Upper half of the gearbox that spins and lifts a robot's mop pad.

Datum: pad axis (0, 0), gearcase joint face z 0, up positive.

- Output gear: its teeth, 38.78 across, end at z −0.6. From there a cam sleeve, 19.2 across at its foot and 18.9 at its top, rises to z 16.2 and needs guiding.
- One-way clutch, 14 across, 5.4 high, at z 26.8 to 32.2, fitted from below; it must hold 0.5 N m.
- A hub turns in the clutch. A spring pushes it up to z 32.2 with 6 N.
- Gear pins, 2.5 across, end at z 1.3: (23.1, 0) and (32.55, −16.37). The gear on the second ends at z −6.5.
- Motor on top at (16.18, −25.82): boss 6.4, two M2.5 screws 17 apart on a line at 120° to x.
- Cover screws, 2.2: (12, 21), (−15.5, −18), (46, −30.5).
- Gearcase rim: R22.5 round the axis, R18.3 round the pins, R14.4 round the motor.
- Robot's shell: z 34.8.
- 50,000 a year.

Cam, clutch and motor must all stay true to the gears, so one moulding holds all three. PA6 with 30% glass keeps the clutch's grip and the motor's distance under load.

A plate 2.2 mm thick closes the case. On it stands a stepped tower. Its lower bore, 19.45 mm at the joint face, narrows upward by 0.5 degrees as the cam does, and guides it with 0.25 mm of play. Its upper bore, 13.92 mm, grips the clutch by 0.08 mm. Between them the bore opens downward by 2 degrees and leads the clutch in from below.

The tower's closed roof, 2 mm thick, is the stop for the hub and takes the spring's 6 N. It ends at z 34.2, inside the shell.

The motor gets a hole for its boss and two for its screws, straight through the plate. The screws' heads, 5 mm across, lie under the plate. On the brief's line at 120° to x, the one nearer the pad's axis would clear the output gear's teeth by only 0.09 mm. The play of the motor's boss (0.05 mm) and of the cover on its pins (0.025 mm) would take nearly all of that, so the teeth could rub on the head. The screws' line therefore lies at 30° to x, which leaves over 9 mm. The motor must turn by the same 90° on its axis, which is asked of the gearbox's designer; its can is round, so it needs no more room. The pins end in blind holes. A boss 6.4 mm long reaches down to the lower gear and limits its end play. Everything opens along the pad's axis.

The part in CadQuery (millimetres):

```python
"""Left mop cover. The tower guides the cam and holds the one-way clutch. The right cover carries the sector that swings the gearbox.

Heights count from the gearcase's underside: the joint face, z 0 in the brief, lies at z 17.8 here.
"""

import math
import cadquery as cq

WALL = 2.2
DRAFT, STEEP = 1, 0.5  # degrees: usual, and on deep walls
CLEAR = {2.2: 2.5, 2.9: 3.2, 3.5: 3.9}
SIDES = (1, -1)  # the robot's left, then its right
MODULE = 0.7
PINION_T = 12
OUTPUT_T = 54
LAST_STAGE = MODULE * (PINION_T + OUTPUT_T) / 2
FIRST_TOP = 11.3
CASE_H = 17.8
GEAR_PIN_D = 2.5
FACE_370 = (6.4, 17, 2)  # the motor's standard face: boss, pitch of the screws, shaft
OUTPUT_R, CLUSTER_R, NOSE_CASE_R = 22.5, 18.3, 14.4
MOP_AXES = [(0, 0), (LAST_STAGE, 0), (32.55, -16.37), (16.18, -25.82)]
MOP_LUGS = [(12, 21), (-15.5, -18), (46, -30.5)]
MOP_LIFT = 12
CAM_Z = 20
CAM_R1 = 9.6
TOWER_Z = 50
CAM_TOP_Z = CAM_Z + MOP_LIFT + 2
CLUTCH_D = 14
CLUTCH_W = 5.4


def polar(r, angle, about=(0, 0)):
    return about[0] + r * math.cos(math.radians(angle)), about[1] + r * math.sin(math.radians(angle))


def bearing_of(a, b):
    return math.degrees(math.atan2(b[1] - a[1], b[0] - a[0]))


def belt(circles, z):
    """The outline of a belt round circles (x, y, r), given counter-clockwise."""
    pairs = list(zip(circles, circles[1:] + circles[:1]))
    normals = [bearing_of(a, b) - math.degrees(math.acos((a[2] - b[2]) / math.dist(a[:2], b[:2]))) for a, b in pairs]
    outline = cq.Workplane("XY", origin=(0, 0, z)).moveTo(*polar(circles[0][2], normals[0], circles[0]))
    for (a, b), normal, following in zip(pairs, normals, normals[1:] + normals[:1]):
        turn = (following - normal) % 360
        outline = outline.lineTo(*polar(b[2], normal, b)).threePointArc(
            polar(b[2], normal + turn / 2, b), polar(b[2], normal + turn, b)
        )
    return outline.close()


def frustum(d, start, end, draft=DRAFT, at=(0, 0)):
    """A round boss along z that has the diameter at start and narrows toward end by the draft."""
    height = abs(end - start)
    end_r = d / 2 - height * math.tan(math.radians(draft))
    return cq.Workplane(
        obj=cq.Solid.makeCone(
            d / 2, end_r, height, cq.Vector(*at, start), cq.Vector(0, 0, 1 if end > start else -1)
        )
    )


MOP_CIRCLES = [(0, 0, OUTPUT_R), (*MOP_AXES[3], NOSE_CASE_R), (*MOP_AXES[2], CLUSTER_R), (*MOP_AXES[1], CLUSTER_R)]

top, shoulder, seat = CASE_H + WALL, CAM_TOP_Z + 1, TOWER_Z - CLUTCH_W

# The motor's two screws lie along the line from the first cluster, clear of the output gear.
motor_turn = bearing_of(MOP_AXES[2], MOP_AXES[3]) + 90
motor_screws = [polar(FACE_370[1] / 2, motor_turn + s * 90, MOP_AXES[3]) for s in SIDES]

lugs = cq.Workplane("XY", origin=(0, 0, CASE_H)).pushPoints(MOP_LUGS).circle(3).extrude(WALL)

plate = (
    belt(MOP_CIRCLES, CASE_H)
    .extrude(WALL)
    .union(lugs)
    .pushPoints(MOP_LUGS)
    .circle(CLEAR[2.2] / 2)
    .cutThruAll()
    .pushPoints([MOP_AXES[3]])
    .circle((FACE_370[0] + 0.1) / 2)
    .cutThruAll()
    .pushPoints(motor_screws)
    .circle(2.8 / 2)
    .cutThruAll()
)

cover = plate.union(frustum(5.4, CASE_H, FIRST_TOP + 0.1, at=MOP_AXES[2]))
for axis in MOP_AXES[1:3]:
    cover = cover.cut(frustum(GEAR_PIN_D + 0.05, CASE_H + 1.4, 0, -STEEP, axis))

clutch_seat = cq.Workplane("XY", origin=(0, 0, seat)).circle((CLUTCH_D - 0.08) / 2).extrude(CLUTCH_W)

result = (
    cover.union(frustum(2 * CAM_R1 + 4.4, top, shoulder + 2, STEEP))
    .union(frustum(CLUTCH_D + 4.6, shoulder + 2, TOWER_Z + 2, STEEP))
    .cut(frustum(2 * CAM_R1 + 0.25, CASE_H, shoulder, STEEP))
    .cut(clutch_seat)
    .cut(frustum(CLUTCH_D - 0.08, seat, shoulder, -2))
)
```
